Each pole of a 30 A, 600 V knife switch has two of these contacts, and a copper blade 3 mm thick and 12 mm wide swings edgewise into one from above, while its heel turns within the other. The contact stands on a moulded pad, 12 x 26 mm. Take as datum the point on the pad under the middle of the blade's thickness, at the contact's centre: a 3 mm peg stands there, 0.8 mm high, and an M4 insert for the screw and its lead lies 14 mm along the blade. The closed blade's centre line is 20 mm above the pad. Barriers leave 26 mm across. The contact must press on both faces of the blade, guide it in and hold its force for years of switching. Three poles make six a unit, 9,000 a year.

Gripping a blade from both sides asks for two springs that also carry the current. One strip of phosphor bronze, 10 x 0.8 mm, makes both leaves and the foot, with silver plating for the contact line. At 9,000 a year a blanking die and multi-slide forming pay.

The two leaves together give 16 mm² of section, or 30 / 16 = 1.9 A/mm². They rise from a wide foot and lean in to meet the blade 21 mm up, close to its centre line. Above that they flare to a mouth about 8 mm wide, which catches the 3 mm blade.

The shape is shown with the blade in place. Each leaf is formed 2 degrees tighter, about 0.7 mm at the contact line, which gives an estimated 6 to 10 N a side: 10 N if the foot stayed flat, 6 N if it bows freely between the leaves, as only the screw 14 mm away holds it down.

A tab with a 4.5 mm hole takes the M4 screw. Between foot and screw it carries the whole 30 A through 10 x 0.8 = 8 mm², or 30 / 8 = 3.8 A/mm², twice the leaves' figure; over some 5 mm that makes less than 0.1 W. A 3.2 mm hole over the peg keeps the contact from turning as the screw is tightened.

CAD program (CadQuery, mm):

```python
"""Switch contact."""

import math

import cadquery as cq

M4_CLEAR = 4.5
PEG_HOLE = 3.2
CONTACT_T = 0.8
CONTACT_W = 10
CONTACT_REACH = 14
CONTACT_LEAF = [(8, 0.4), (1.72, 21), (4.4, 26)]  # as the blade spreads the leaves
BAR_W = 10


def beside(points, d):
    """Corners of the line that runs d to the left of a middle line."""
    normals = []
    for (x0, z0), (x1, z1) in zip(points, points[1:]):
        length = math.hypot(x1 - x0, z1 - z0)
        normals.append(((z0 - z1) / length, (x1 - x0) / length))
    normals = normals[:1] + normals + normals[-1:]
    corners = []
    for (x, z), (ax, az), (bx, bz) in zip(points, normals, normals[1:]):
        k = d / (1 + ax * bx + az * bz)
        corners.append((x + k * (ax + bx), z + k * (az + bz)))
    return corners


leaf = CONTACT_LEAF
radius = 2.5 * CONTACT_T
t = CONTACT_T
width = CONTACT_W
reach = CONTACT_REACH

# Bent strip, half its width to each side of the plane
middle = [(-x, z) for x, z in leaf[::-1]] + leaf
inner = beside(middle, t / 2)
outer = beside(middle, -t / 2)
clip = cq.Workplane("XZ").polyline(inner + outer[::-1]).close().extrude(width / 2, both=True)

# The feet bend around the inside, the waists around the outside
tight = [inner[2], inner[3], outer[1], outer[4]]
wide = [outer[2], outer[3], inner[1], inner[4]]
for r, corners in ((radius - t / 2, tight), (radius + t / 2, wide)):
    for x, z in corners:
        clip = clip.edges(cq.selectors.NearestToPointSelector((x, 0, z))).fillet(r)

bar = (
    cq.Workplane("XY")
    .center(0, reach / 2 + 2.5)
    .rect(BAR_W, reach + 5)
    .extrude(t)
    .edges("|Z")
    .fillet(2)
)

result = (
    clip.union(bar)
    .cut(cq.Workplane("XY").center(0, reach).circle(M4_CLEAR / 2).extrude(t))
    .cut(cq.Workplane("XY").circle(PEG_HOLE / 2).extrude(t))
)
```
